A small quadcopter shows its heading by a glowing strip round its nose. Three white LEDs on a 24 mm wide board sit behind the strip, with the board at y = −65. Design the strip.

Datum: middle plane x = 0, y toward the tail, z = 0 on the deck below.

- The outer face continues the body. At z = −7.2 its outline has corners at (0, −72.6), (±25.6, −68) and (±29.2, −50), rounded 70, 13 and 30 mm. It leans inward 1°.
- The upper shell's edge lies at z = 6.8. Its 1.2 mm side walls begin at y = −55.2.
- Deck stops, 1.5 mm tall, stand 1.7 mm behind the outer face at x = ±1 to ±4, and at x = ±23.4 to ±24.5 from y = −57 to −54. Behind each of the latter a screw boss begins at y = −52.9.
- No bare LED spots, no light gaps at the ends, and it must not pull out forward.
- Hand knocks and light crashes.
- 100,000 a year.

The strip has to spread light, take knocks and stay in without being reachable from outside. Diffusing polycarbonate does the first two, and injection moulding gives the curved outline in one shot.

The wall is 1.5 mm thick, which leaves about 0.2 mm to the front stops. It is 6.7 mm tall, so 0.1 mm remains under the shell's edge and the strip is not squeezed when the shell is screwed down.

At each end the visible wall stops just short of the shell. Behind it, a 1.1 mm thick ear carries on about 2 mm past the joint, 0.1 mm inside the shell's wall. The two ears cover the end gaps against stray light. As the body widens toward the tail, they also wedge inside the shell when the strip is pulled forward, but by sum that alone is far too little. The shell widens by 0.2 mm per mm, so over 2.1 mm, less the 0.1 mm of play, each ear need only give 0.3 mm to slip out. With legs of 15 mm, half a front of 25 mm and a section of 6.7 × 1.5 mm (I = 1.9 mm⁴, E = 2300 MPa), an ear gives (15² × 25 + 15³/3) / (2300 × 1.9) = 1.5 mm per newton. That is 0.2 N an ear, and with a friction of 0.3 a pull of 2 × 0.2 × (0.2 + 0.3) = 0.2 N would free the strip. It weighs about 1 g, so a bump on the nose of 20 times gravity would throw it out.

So each ear has a toe at its rear end, from y = −53.9 to −53.1, that reaches inward to x = ±23.5. The toe drops in behind the deck stop with 0.1 mm of play and catches 1 mm of it; 0.2 mm remains to the screw boss. The shell's wall keeps the ear from springing outward off the stop, and the shell's edge keeps it from lifting over. The toe is as tall as the ear, because the mould's core draws out downward and a lower toe would leave an undercut above it. Even if only the 1.5 mm beside the stop carries, with the load 1.9 mm from the ear and a yield stress of 60 MPa, a toe holds 60 × (1.5 × 0.8² / 6) / 1.9 = 5 N. The two hold 10 N, fifty times the pull of that bump; a pull test on the first mouldings is still to confirm it. The deck stops keep it from being pushed in. With the toes no screw or glue is needed, and the strip simply drops onto the deck before the shell closes.

The part in build123d (millimetres):

```python
"""Nose band. Light guide round the nose. Its two ears lie behind the upper shell's wall, and a toe on each catches behind a deck stop.
Heights are the aircraft's: the deck, z = 0 in the brief, lies at z = 37.7 here."""

import math
from build123d import *

WALL, DRAFT, RIB_DRAFT, PLAY = 1.2, 1.0, 0.6, 0.1
WAIST = 19
TAIL = 44
NOSE_DECK = 37.7
MAIN_DECK = 30.5
ROOF_TOP = 57
WING = 29.2
WING_END = -24
WING_ROOT = -12
NOSE = [(0, -72.6, 70), (25.6, -68, 13), (WING, -50, 30)]
BAND_TOP, BAND_END = 44.5, -55.2
MOTOR_H = 10.5
BASE_D = 15.2
BASE_T = 2.5
MOTOR_PCD = 10
BEARING_D = 4
BEARING_W = 1.2
BEARING_Z = (0.4, 6.2)
ACROSS = Plane.YZ


def both(half):
    """An outline that is symmetric about x = 0, from its +x half."""
    return list(half) + [(-p[0], *p[1:]) for p in reversed(half) if p[0]]


def rect(x0, x1, y0, y1, r=0):
    return [(x0, y0, r), (x1, y0, r), (x1, y1, r), (x0, y1, r)]


def outline(points, inset=0.0, z=0.0):
    """A closed wire through corners (x, y) or (x, y, radius), drawn inward by inset."""
    spots = [Vector(p[0], p[1], z) for p in points]
    turn = math.copysign(1, sum(a.cross(b).Z for a, b in zip(spots, spots[1:] + spots[:1])))
    bends = []
    for k, p in enumerate(points):
        a, b = (spots[k] - spots[k - 1]).normalized(), (spots[(k + 1) % len(spots)] - spots[k]).normalized()
        corner = spots[k] + Vector(0, 0, turn).cross(a + b) * (inset / (1 + a.dot(b)))
        if len(p) > 2 and p[2]:
            r, half = max(p[2] - inset * turn * math.copysign(1, a.cross(b).Z), 0.2), math.acos(a.dot(b)) / 2
            bends.append((corner - a * r * math.tan(half), corner + (b - a).normalized() * r * (1 / math.cos(half) - 1), corner + b * r * math.tan(half)))
        else:
            bends.append((corner,))
    edges = []
    for bend, following in zip(bends, bends[1:] + bends[:1]):
        if len(bend) > 1:
            edges.append(Edge.make_three_point_arc(*bend))
        edges.append(Edge.make_line(bend[-1], following[0]))
    return Wire(edges)


def lean(height, draft):
    return abs(height) * math.tan(math.radians(draft))


def ruled(sections):
    """A solid through like outlines, straight from each to the next. Flat flanks come out as planes and drafted corners as cones."""
    faces = [Face(sections[0]), Face(sections[-1])]
    for near, far in zip(sections, sections[1:]):
        for a, b in zip(near.edges(), far.edges()):
            p, q, r, s = a @ 0, a @ 1, b @ 1, b @ 0
            flat = a.geom_type == GeomType.LINE and abs((q - p).cross(s - p).normalized().dot(r - p)) < 1e-7
            faces.append(Face(Wire.make_polygon([p, q, r, s])) if flat else Shell.make_loft([Wire(a), Wire(b)], ruled=True).face())
    return Solid(Shell(faces))


def Prism(points, z0, z1, draft=0.0, inset=0.0, top=None, at=Plane.XY, mode=Mode.ADD):
    """An outline extruded from z0 to z1 on the plane at. It narrows toward z1 by its draft, or blends into the outline top."""
    base = outline(points, inset, z0)
    if draft or top:
        solid = ruled([base, outline(top or points, inset + lean(z1 - z0, draft), z1)])
    else:
        solid = Solid.extrude(Face(base), (0, 0, z1 - z0))
    return add(solid.moved(at.location), mode=mode)


def Peg(d, z0, z1, centre=(0, 0), draft=RIB_DRAFT, tip=None, at=Plane.XY, mode=Mode.ADD):
    """A round boss or hole, d across at z0, that narrows toward z1 by its draft or to the diameter tip."""
    base = Plane((*centre, z0), x_dir=(0.6, 0.8, 0), z_dir=(0, 0, z1 - z0))
    tip = tip or d - 2 * lean(z1 - z0, draft)
    solid = Solid.make_cylinder(d / 2, abs(z1 - z0), base) if tip == d else Solid.make_cone(d / 2, tip / 2, abs(z1 - z0), base)
    return add(solid.moved(at.location), mode=mode)


def side_view(points, reach=60, mode=Mode.ADD):
    """An outline in y and z, extruded right across the aircraft."""
    return Prism(points, -reach, reach, at=ACROSS, mode=mode)


def under(line, drop=0.0):
    return [(line[0][0], -20), *((p[0], p[1] - drop, *p[2:]) for p in line), (line[-1][0], -20)]


UPPER_PLAN = both([*NOSE, (WING, WING_END, 2.5), (WAIST, WING_ROOT, 1.5), (WAIST, TAIL, 3)])


def band_wall(inset, thick, z0, z1):
    with BuildPart() as part:
        Prism(UPPER_PLAN, MAIN_DECK, ROOF_TOP, DRAFT, inset)
        Prism(UPPER_PLAN, MAIN_DECK, ROOF_TOP, DRAFT, inset + thick, mode=Mode.SUBTRACT)
        Prism(rect(-40, 40, -80, BAND_END + 4), z0, z1, mode=Mode.INTERSECT)
    return part.part


def make_motor_base():
    """A rotor motor's base with its bearing tube; no part of the nose band."""
    with BuildPart() as part:
        Peg(BASE_D, 0, BASE_T, draft=0)
        Peg(BEARING_D + 1, 0, BEARING_Z[1] + BEARING_W, draft=0)
        Peg(BEARING_D, -1, MOTOR_H, draft=0, mode=Mode.SUBTRACT)
        with PolarLocations(MOTOR_PCD / 2, 3):
            Peg(1.6, -1, BASE_T + 1, draft=0, mode=Mode.SUBTRACT)
        with PolarLocations(5.4, 3, start_angle=60):
            Prism(rect(-1.8, 1.2, -1.8, 1.8, 0.9), -1, BASE_T + 1, mode=Mode.SUBTRACT)
    return part.part


base = make_motor_base()

top = BAND_TOP - PLAY
with BuildPart() as part:
    with BuildPart():
        add(band_wall(0, WALL + 0.3, NOSE_DECK, top))
        side_view(under([(-80, top), (BAND_END - 0.25, top, 0.8), (BAND_END - 0.1, NOSE_DECK - 1)]), mode=Mode.INTERSECT)
    with BuildPart():
        add(band_wall(WALL + PLAY, 1.1, NOSE_DECK, top))
        for side in (1, -1):  # the toes, drafted for the core that draws out downward; the next line trims them flush with the ears' ends
            Prism(rect(side * 23.5, side * 26.4, -53.9, BAND_END + 3), NOSE_DECK, top, -RIB_DRAFT)
        side_view([(BAND_END - 3.2, 30), (BAND_END - 3, 50), (BAND_END + 1.9, 50), (BAND_END + 2.2, 30)], mode=Mode.INTERSECT)

result = part.part
```
